An outrigger beam steadies a palletizing station and has to come off for transport. This part joins it to the plinth.

Take the beam's axis as datum. The beam is a 100 x 100 mm square tube that ends on your part. The plinth's end plate has four M12 threads, at 70 mm to each side and 32 mm above and below the axis. The plate is 12 mm thick. The deck's top is 60 mm above the axis, and nothing should stand above it.

The beam's foot stands about 500 mm out from the plinth and can push up with 2.7 kN. A fitter needs room for cap heads of 18 mm diameter and a hex key. Indoor use, 600 pieces a year.

Four screws beside the tube, rather than above and below it, keep the joint under the deck's top. The plate is therefore wide and low: 180 x 120 mm, with 20 mm from the hole centres to the side edges. The heads clear the tube by 11 mm, which leaves room for the weld and the key.

The foot gives 2.7 kN x 0.5 m = 1.35 kN m. The lower two screws take about 7.3 kN each, working against the upper edge. Each load acts 20 mm outside the tube. On half the plate's height, 60 mm, a thickness of 12 mm gives 102 MPa. At 8 mm it would be 230 MPa, which leaves nothing to the yield of S235.

It is laser cut with 13.5 mm holes and corners of 8 mm radius, then tumbled, welded to the tube and powder coated.

CAD program (OpenSCAD, mm):

```openscad
// Beam flange.

$fn = 96;

beam = 100;
beam_r = 8;
beam_flange = [180, 12];
beam_bolts = [140, 64];
clear = 13.5;  // M12

length = beam_flange[0];
width = beam + 20;
t = beam_flange[1];
eps = 0.01;

module rounded_rectangle(length, width, radius) {
    offset(r = radius)
        square([length - 2 * radius, width - 2 * radius], center = true);
}

module corners(length, width) {
    for (i = [-1, 1], k = [-1, 1])
        translate([i * length / 2, k * width / 2])
            children();
}

difference() {
    linear_extrude(height = t)
        rounded_rectangle(length, width, beam_r);

    corners(beam_bolts[0], beam_bolts[1])
        translate([0, 0, -eps])
            cylinder(d = clear, h = t + 2 * eps);
}
```
